- Outer face and edges of a glazed cabinet door; left and right doors should share it. 1,800 a year.
- Datum: door's centre, outer face z = 0, inwards positive, hinge side +x.
- Cabinet's side face at x = 299.25; its centreline, midway to the next door, at x = -300.75.
- Tiers repeat every 545 mm; hinges need 15 mm between doors.
- Hinge pins: 8 mm, vertical, at x = 291.25, z = 8, one at each end.
- Pivot plates: 3 mm S235, 100 mm long, one welded on the upper edge and one on the lower, round the pins. Each pin is pressed through flange and plate. Fully open, the plates meet the hinge brackets about 18 mm from the pins' axis; that is the open stop.
- Glass: 408 mm square. Its holding channels reach 230 mm from its centre.
- Handle: at x = -245.75, y = 0; body 22 mm with flats of 20, nut 27 across flats.
- A separate gasket frame fits inside, with its land at z = 20.
- Loads: 5.5 kg door weight; 100 N at the free edge against the open stop.

A pan of 1 mm DC01, laser cut and folded, gives a stiff edge at little weight and takes welds for the glass channels, gasket frame and pivot plates. It measures 598.5 x 530 mm. That leaves 3 mm between neighbouring doors and the 15 mm the hinges need.

The flanges are 18 mm deep, so they stop short of the gasket's land. The upper and lower ones carry the 8 mm pin holes. These are reamed after welding, to keep the two in line. The flange alone couldn't hold a pin at the open stop: 100 N at 590 mm, against a lever of 18 mm, puts about 1,640 N on each of the two pins. On 8 x 1 mm of sheet that is 205 MPa, and DC01 may yield at 140. With the 3 mm pivot plate it is 51 MPa, so the plates must be welded on before the door is hung.

The window is 390 mm square, so the glass laps the skin by 9 mm all round. I shift it 29 mm towards the hinge. Centred, its channels would end at 230 mm, right against the corner of the handle's nut. Its corners are rounded to 15 mm.

The handle's hole has flats so that the body can't turn. Hole and window both lie at mid-height, so the pan turned upside down makes the opposite door.

The part in build123d (millimetres):

```python
"""Door."""

from build123d import *

T = 1
BEND_R, RELIEF = 0.8, 2.5 * T  # inside radius, in thicknesses; from a bend's outer face to the end of its relief
WIDTH = 1200
DOOR_T = 20
HALF = WIDTH / 2
TIER = 545
CENTRE_GAP = 3
TIER_GAP = 15
DOOR_W, DOOR_H = HALF - CENTRE_GAP / 2, TIER - TIER_GAP
WINDOW = 390
WINDOW_R = 15
WINDOW_X = 29
PIN = 8
PIN_IN = 8
HANDLE_X = 55
HANDLE_D = 22
HANDLE_FLATS = 20
TO_REAR = Rot(90, 0, 0)


def section(*points, t=T, bend=BEND_R):
    """Folded sheet seen end-on. The points follow one face, and the metal lies to their left."""
    points = [Vector(p) for p in points]
    left = [Vector(0, 0, 1).cross(b - a).normalized() for a, b in zip(points, points[1:])]
    middle = [p + (a + b) / (1 + a.dot(b)) * t / 2 for p, a, b in zip(points, left[:1] + left, left + left[-1:])]
    with BuildSketch() as profile:
        with BuildLine():
            FilletPolyline(*middle, radius=(bend + 0.5) * t)
        trace(line_width=t)
    return profile.sketch


def channel(w, h, lip=0, t=T):
    """A U, or with lips a C, standing on its back."""
    points = [(-w / 2, h), (-w / 2, 0), (w / 2, 0), (w / 2, h)]
    return section((lip - w / 2, h), *points, (w / 2 - lip, h), t=t) if lip else section(*points, t=t)


def tray(w, d, h, lip=0):
    """Four flanges folded up from z = 0, those at the ends of w with a lip. The corners are relieved; the welds that shut them aren't drawn"""
    with BuildPart() as part:
        for plane, profile, along in ((Plane.XZ, channel(w, h, lip), d), (Plane.YZ, channel(d, h), w)):
            with BuildSketch(plane):
                add(profile)
            extrude(amount=along / 2 - RELIEF, both=True)
        with BuildSketch(Plane.XY.offset(RELIEF)):  # between the reliefs the flanges nearly meet
            Rectangle(w, d)
            Rectangle(w - 2 * T, d - 2 * T, mode=Mode.SUBTRACT)
            with GridLocations(w, d, 2, 2):
                Rectangle(2.4 * T, 2.4 * T, mode=Mode.SUBTRACT)
        extrude(amount=h - (2 if lip else 1) * RELIEF)
    return part.part


with BuildPart() as door:
    add(tray(DOOR_W, DOOR_H, DOOR_T - 2))
    with BuildSketch():
        with Locations((HANDLE_X - CENTRE_GAP / 2 - DOOR_W / 2, 0)):  # the handle's cut-out, 22 with flats of 20
            Circle(HANDLE_D / 2 + 0.2)
            Rectangle(HANDLE_FLATS + 0.3, DOOR_H, mode=Mode.INTERSECT)
        with Locations((WINDOW_X, 0)):
            RectangleRounded(WINDOW, WINDOW, WINDOW_R)
    extrude(amount=T, mode=Mode.SUBTRACT)
    with Locations(Pos(DOOR_W / 2 - PIN_IN, 0, PIN_IN) * TO_REAR):
        Cylinder(PIN / 2, DOOR_H, mode=Mode.SUBTRACT)

result = door.part
```
